The upper half of a walking toy robot's foot. It closes over a sole that carries the rollers, and hinges in the leg.

Datum: floor under the ankle; x sideways, y forward, z up, in mm.
- Sole: outline 61 wide, from y = -53 to 73, with its top edge at z = 11. Screws of 2.6 come up at y = -44 and 63.
- Roller axles: 5.6 journals centred at z = 10, y = -20 and 46, in open-topped notches at |x| = 6.3 to 8.5. They must not lift out.
- Ankle: a 3 pin across at z = 29. The leg's bosses face each other at |x| = 25.
- Inside the leg there is 21 each side at z = 57.
- A bar 18 wide rises from (24, 29) and rocks 10° each way.
- Load: 16 N on one foot; scuffs from floors.
- Bright gold; 200,000 a year.

One cover has to hinge, hold down the axles and look good, so it is an ABS moulding with 2 mm walls, cored from below and lacquered gold.

A hollow tower rises between the leg's bosses to z = 57. At the ankle it leaves about 0.7 mm of play on each side. Two side cores form its 3.2 mm pin holes. Even if the tower alone carried 16 N, each wall would see 8 / (3 × 2) = 1.3 MPa.

The bar passes through an opening in the tower's top and sloping front, 21.2 by 22 mm in plan. The longer way runs forward, the way the bar rocks.

Ribs hang inside over the axle notches and end at z = 12.95. The journals' tops are at 12.8, so the axles turn freely but can't lift out. Two bosses take the sole's screws. The domed toe is styling, and the lacquer on it will scuff first.

CAD program (build123d, mm):

```python
"""Foot."""

import math
from functools import cache
from build123d import *

WALL = 2
DRAFT = 1.2
RIB_DRAFT = 0.6
SCREW_D = 2.6
PILOT_D = 2.2
BOSS_D = 5.8
PIN_RUN = 3.2
ANKLE_Z = 29
SLOT_X = 10.6
FOOT_HALF, HEEL_Y, TOE_Y, HEEL_R, TOE_R = 30.5, -53, 73, 23, 29
SOLE_Z, RIM_Z, DECK_Z, HEEL_BOSS_Y = (1.2, 11), 16.5, 22.5, -29
TOE_CAP = [(14, 1.6), (19, 2.4), (24, 5), (28, 9.5), (30.5, 15)]  # height, inset
TOWER = [(13, (16.3, -41.5), (26, -16), (25.3, 20), (16.3, 47)), (37, (14, -34), (23.4, -15), (22.5, 20), (15, 44)), (48, (13, -28), (21.2, -14), (20, 18), (14, 35.5)), (57, (12, -22), (19, -10), (18, 16), (13, 27))]
BAR_HOLE_Y = (13, 35)
ROLLER_Y = (-20, 46)
WHEEL_R = 10
JOURNAL_D = 5.6
CHEEK_X, SOLE_SCREWS = (6.3, 8.5), (-44, 63)


def tan(degrees):
    return math.tan(math.radians(degrees))


def polar(r, degrees, about=(0, 0)):
    return about[0] + r * math.cos(math.radians(degrees)), about[1] + r * math.sin(math.radians(degrees))


def point(axis, a, b, h):
    """The point at height h along the axis, over (a, b) on the two other axes."""
    return Vector({"x": (h, a, b), "y": (a, h, b), "z": (a, b, h)}[axis])


def rect(a0, a1, b0, b1, r=0):
    return [(a0, b0, r), (a1, b0, r), (a1, b1, r), (a0, b1, r)]


def both(half):
    """An outline from its right half."""
    return [*half, *((-p[0], *p[1:]) for p in reversed(half))]


def corners(points):
    """Each corner of an outline: its place, its radius and the ways to its neighbours."""
    spots = [Vector(p[0], p[1]) for p in points]
    for k, p in enumerate(points):
        yield spots[k], p[2] if len(p) > 2 else 0, (spots[k - 1] - spots[k]).normalized(), (spots[(k + 1) % len(spots)] - spots[k]).normalized()


def outline(points, place):
    """A closed wire through corners (a, b) or (a, b, radius); place puts (a, b) in space."""
    runs = []
    for p, r, back, ahead in corners(points):
        half = math.radians(back.get_angle(ahead)) / 2
        run = [p + back * (r / math.tan(half)), p + (back + ahead).normalized() * (r / math.sin(half) - r), p + ahead * (r / math.tan(half))] if r else [p]
        runs.append([place(v.X, v.Y) for v in run])
    edges = []
    for run, following in zip(runs, runs[1:] + runs[:1]):
        edges += [Edge.make_three_point_arc(*run)] if len(run) > 1 else []
        edges.append(Edge.make_line(run[-1], following[0]))
    return Wire(edges)


def inset(points, t):
    """The outline moved inward by t."""
    way = math.copysign(1, sum(p[0] * q[1] - q[0] * p[1] for p, q in zip(points, points[1:] + points[:1])))
    out = []
    for p, r, back, ahead in corners(points):
        n0, n1 = Vector(back.Y, -back.X) * way, Vector(-ahead.Y, ahead.X) * way
        q = p + (n0 + n1) * (t / (1 + n0.dot(n1)))
        out.append((q.X, q.Y, r and max(r - t * math.copysign(1, ahead.cross(back).Z * way), 0.3)))
    return out


def layers(points, axis, levels, ruled=True):
    """An outline lofted through levels (height, inset)."""
    return Solid.make_loft([outline(inset(points, t), lambda a, b: point(axis, a, b, h)) for h, t in levels], ruled)


def prism(points, axis, h0, h1, draft=DRAFT):
    """An outline drawn from h0 to h1; it narrows by the draft."""
    if draft:
        return layers(points, axis, [(h0, 0), (h1, abs(h1 - h0) * tan(draft))])
    return Solid.extrude(Face(outline(points, lambda a, b: point(axis, a, b, h0))), point(axis, 0, 0, h1 - h0))


def turned(profile, axis, at=(0, 0), ring=False):
    """A profile of (radius, height) turned about the axis; unless it is a ring, it is closed along the axis."""
    profile = list(profile) if ring else [*([(0, profile[0][1])] if profile[0][0] else []), *profile, *([(0, profile[-1][1])] if profile[-1][0] else [])]
    face = Face(outline(profile, lambda r, h: point(axis, *polar(r, 80, at), h)))
    return Solid.revolve(face, 360, Axis(point(axis, *at, 0), point(axis, 0, 0, 1)))


def peg(d, axis, at, h0, h1, draft=0):
    """A pin of diameter d at h0, which narrows toward h1 by the draft."""
    return turned([(d / 2, h0), (d / 2 - abs(h1 - h0) * tan(draft), h1)], axis, at)


def fused(*solids):
    return solids[0].fuse(*solids[1:])


def twins(solid):
    """A feature on the right, and its mirror image on the left."""
    return [solid, solid.mirror(Plane.YZ)]


def boss(axis, at, seat, root, d=BOSS_D):
    """A screw boss from its seat back to the wall."""
    return peg(d, axis, at, seat, root, -RIB_DRAFT)


def pilot(axis, at, seat, floor):
    """The cored hole in a boss, with a lead-in."""
    way = math.copysign(1, floor - seat)
    return turned([(SCREW_D / 2, seat - way * 0.01), (PILOT_D / 2, seat + way * 0.4), (PILOT_D / 2 - (abs(floor - seat) - 0.4) * tan(RIB_DRAFT), floor)], axis, at)


def footprint(y0=HEEL_Y, y1=TOE_Y, r0=HEEL_R, r1=TOE_R):
    return [(-FOOT_HALF, y0, r0), (FOOT_HALF, y0, r0), (FOOT_HALF, y1, r1), (-FOOT_HALF, y1, r1)]


@cache
def foot_form(t):
    base = SOLE_Z[1] - 0.5 * (t > 0)
    rim = layers(footprint(), "z", [(base, t), (RIM_Z - 0.6 - t, t + 0.15), (RIM_Z - t, t + 0.8)])
    toe = layers(footprint(y0=6, r0=17), "z", [(z - t * (k + 2) / 6, d + t) for k, (z, d) in enumerate(TOE_CAP)], False)
    heel = layers(footprint(y1=-22, r1=3), "z", [(13, t + 0.9), (DECK_Z - 1 - t, t + 1.1), (DECK_Z - t, t + 2.1)])
    tower = Solid.make_loft([outline(inset(both([(*p, 1.5) for p in plan]), t * (1 + 0.15 * (z > 40))), lambda a, b: Vector(a, b, z - t * (z == TOWER[-1][0]))) for z, *plan in TOWER], True)
    return fused(rim, toe, heel, tower)


def ankle_holes(x0, x1):
    return twins(peg(PIN_RUN, "x", (0, ANKLE_Z), x0, x1))


def bar_opening():
    return prism(rect(-SLOT_X, SLOT_X, *BAR_HOLE_Y, 1), "z", 42, 60, -DRAFT)


journal_top = WHEEL_R + JOURNAL_D / 2 + 0.15
keepers = [s for y0, y1 in ((-45, ROLLER_Y[0] + 6), (ROLLER_Y[1] - 6, ROLLER_Y[1] + 6)) for s in twins(prism(rect(CHEEK_X[0] + 0.5, CHEEK_X[1] - 0.5, y0, y1), "z", journal_top, 60, -RIB_DRAFT))]
heel_boss = prism([(HEEL_BOSS_Y - 4.3, SOLE_Z[1]), (HEEL_BOSS_Y + 4.3, SOLE_Z[1]), (HEEL_BOSS_Y + 4, DECK_Z - 1, 3.8), (HEEL_BOSS_Y - 4, DECK_Z - 1, 3.8)], "x", FOOT_HALF - 2.4, FOOT_HALF + 0.7, 0)
with BuildPart() as foot:
    add(foot_form(0))
    add(twins(heel_boss))
    add(foot_form(WALL).cut(*keepers, *(boss("z", (0, y), SOLE_Z[1], 40) for y in SOLE_SCREWS)), mode=Mode.SUBTRACT)
    add([pilot("z", (0, y), SOLE_Z[1], SOLE_Z[1] + 9) for y in SOLE_SCREWS], mode=Mode.SUBTRACT)
    add([bar_opening(), *ankle_holes(18, 28)], mode=Mode.SUBTRACT)

result = foot.part
```
